A screw jack that lifts a mower deck hangs beside a vehicle's frame and needs a support; 240 a year. Datum: the jack's axis, at the underside of its base. x points away from the frame, y along it, z up.

- The frame offers a flat steel pad at x = −100, with M8 threads at y = ±35, z = 35 and 70. Another unit begins at y = 58. It reaches out to x = −49, its bolt heads to x = −39, and down to z = −36.
- The jack's base is 76 × 76 mm, with M8 bolts from above at x and y = ±31. Below it a nose, 36 mm across, leads to the lifting screw. The jack comes assembled, with an 84 mm foot already on that screw, 95 mm or more below the base.
- On one side of the vehicle a cooler of about 5 kg hangs on this part. It seats on a face at x = 73, with M8 bolts from outside at y = ±42, z = 65.

The jack can pull down with 2 kN if the deck jams. Sideways forces go elsewhere. Mud, clippings and hosing are constant.

One bent U serves all three neighbours: an inner wall on the pad, a shelf for the jack, and an outer wall for the cooler. It is laser-cut and bent, with no welds to warp the shelf.

The jam decides the thickness. Pulling 2 kN about 96 mm from the wall's middle gives 192 N m. At the lower bolt row, 110 mm of width less two 9 mm holes in 8 mm plate gives 981 mm³, so 196 MPa. S235 would have little left, so I use S355.

The jack's 84 mm foot cannot pass down through a hole for its nose. A 37 mm notch, open at one edge of the shelf, lets the assembled jack slide in sideways, and its round end centres on the jack's axis. It opens towards the other unit: the jack's base passes the bolt heads there with 1 mm to spare, and the foot passes underneath.

The shelf and outer wall are tapped M8, so no nuts are needed in the mud. The part is 110 mm wide and stays 3 mm clear of the unit beside it. The inner bend radius is 15 mm.

The part in build123d (millimetres):

```python
"""Jack bracket. Origin: on the jack's axis, on top of the shelf."""

import math
from build123d import *

def grid(xs, ys):
    return [(x, y) for x in xs for y in ys]


def both(*values):
    return [sign * v for v in values for sign in (-1, 1)]


CLEAR = {3: 3.4, 4: 4.5, 5: 5.5, 6: 6.6, 8: 9, 10: 11, 12: 13.5}
BEAM_X = 222
POST_X = 332
SHELF_Z, SHELF_T, SHELF_WIDE, SHELF_END, SHELF_NOTCH = 350, 8, 110, 405, 37
SHELF_BEND = 15
PAD_T = 10
SHELF_BOLTS = grid(both(35), (385, 420))
JACK_BOLTS = grid(both(31), both(31))
CARRIER_BOLTS = grid(both(42), [415])
CUT = Mode.SUBTRACT
PLANES = {"z": Plane.XY, "x": Plane.YZ, "y": Plane.XZ}  # points on them are (x, y), (y, z) and (x, z)


def outline(points):
    """A face from its corners: (x, y), or (x, y, radius)."""
    spots, corners = [Vector(p[0], p[1]) for p in points], []
    for k, c in enumerate(spots):
        a, b = (spots[k - 1] - c).normalized(), (spots[(k + 1) % len(spots)] - c).normalized()
        r, half = points[k][2] if len(points[k]) > 2 else 0, math.radians(a.get_angle(b)) / 2
        corners.append([c + a * (r / math.tan(half)), c + (a + b).normalized() * (r / math.sin(half) - r), c + b * (r / math.tan(half))] if r else [c])
    with BuildSketch() as sketch:
        with BuildLine():
            for before, corner in zip([corners[-1], *corners], corners):
                Line(before[-1], corner[0])
                if len(corner) > 1:
                    ThreePointArc(*corner)
        make_face()
    return sketch.face()


def slot(long, wide, at=(0, 0), turn=0):
    with BuildSketch() as sketch:
        with Locations(at):
            SlotOverall(long, wide, rotation=turn)
    return sketch.face()


def shifted(points, by):
    """The line that runs beside an open one, to its left."""
    spots = [Vector(*p) for p in points]
    lefts = [Vector(a.Y - b.Y, b.X - a.X).normalized() for a, b in zip(spots, spots[1:])]
    return [tuple(p + (a + b) * (by / (1 + a.dot(b))))[:2] for p, a, b in zip(spots, [lefts[0], *lefts], [*lefts, lefts[-1]])]


def bent(points, thick, radius=None):
    """The section of a bent sheet that lies to the left of the points; radius is the inner one."""
    radius, near, far = radius or thick, list(points), shifted(points, thick)
    for k, (a, b, c) in enumerate(zip(points, points[1:], points[2:]), 1):
        left = (b[0] - a[0]) * (c[1] - b[1]) > (b[1] - a[1]) * (c[0] - b[0])
        near[k], far[k] = (*near[k], radius + thick * left), (*far[k], radius + thick * (not left))
    return outline(near + far[::-1])


def prism(face, start, end, along="z", mode=Mode.ADD, taper=0):
    way = Vector(*(along == axis for axis in "xyz"))
    extrude(Pos(way * start) * (PLANES[along] * face), amount=abs(end - start), dir=way * math.copysign(1, end - start), taper=taper, mode=mode)


def rounds(points, diameter, start, end, along="z", mode=Mode.ADD):
    middle = Pos(Vector(*(along == axis for axis in "xyz")) * ((start + end) / 2))
    with Locations(*[middle * PLANES[along].location * Pos(*p) for p in points]):
        Cylinder(diameter / 2, abs(end - start), mode=mode)


def holes(points, diameter, start, end, along="z"):
    rounds(points, diameter, start, end, along, CUT)


SHELF_TOPS = (436, 430)

inner, outer, low = BEAM_X + PAD_T - POST_X, SHELF_END - POST_X, lambda points: [(y, z - SHELF_Z) for y, z in points]
with BuildPart() as p:
    prism(bent([(inner, SHELF_TOPS[0] - SHELF_Z), (inner, -SHELF_T), (outer, -SHELF_T), (outer, SHELF_TOPS[1] - SHELF_Z)], SHELF_T, SHELF_BEND), *both(SHELF_WIDE / 2), "y")
    prism(slot(SHELF_WIDE + SHELF_NOTCH, SHELF_NOTCH, (0, SHELF_WIDE / 2), 90), -SHELF_T, 0, mode=CUT)
    holes(JACK_BOLTS, 8, -SHELF_T, 0)
    holes(low(SHELF_BOLTS), CLEAR[8], inner, inner + SHELF_T, "x")
    holes(low(CARRIER_BOLTS), 8, outer - SHELF_T, outer, "x")

result = p.part
```
